Between two thermoelectric modules, each 40 x 40 mm and set one above the other, and the flat base of a heat sink inside an insulated chamber there is a gap of 18.46 mm, and this piece must carry up to 40 W across it. Four 4 mm screws that clamp the stack pass 26 mm to each side of the middle and 20 mm above and below it, and foam fills the room around. A thermal cut-out, 20 mm high and 7.5 mm deep, is bonded to its left side; the air is damp, from 5 to 50 °C, and 40 are needed a year.

Every kelvin lost across the gap is lost to the chamber, so the piece is solid metal over the full area of both modules: 40 x 80 mm and 18.46 mm thick. In aluminium 6061 the drop is 40 W × 0.0185 m / (167 W/mK × 0.0032 m²) = 1.4 K.

Copper would save about 0.8 K, but weigh 530 g in place of 160 g and cost more. Aluminium is enough.

The sides stop at the modules' edges. A wider block would add cold surface in the foam and come near the screws, which pass 4 mm clear of it. The plain left side takes the cut-out.

It is milled from plate, because both large faces must be flat and parallel: two modules share one face, and a step between them would leave one with a thick layer of adhesive. It has no holes, as the screws outside it do the clamping.

The model, in FreeCAD:

```python
"""Cold block."""

import FreeCAD as App
import Part
from FreeCAD import Vector

THIN_PLATE = 6.35
LINER_T = 0.91
POST, POST_FRONT = 31.75, 118
WALL_Y = POST_FRONT + POST  # front face of the plate behind the chamber
BACK_Y = WALL_Y + THIN_PLATE
FOAM = 15
LINER_REAR = WALL_Y - FOAM
TEC = 40
TEC_T = 3.8
COLD_Y = LINER_REAR - LINER_T

COLD_BLOCK_T = BACK_Y - TEC_T - COLD_Y

cold = Part.makeBox(TEC, COLD_BLOCK_T, 2 * TEC, Vector(-TEC / 2, 0, -TEC))

result = cold
Part.show(result)
```
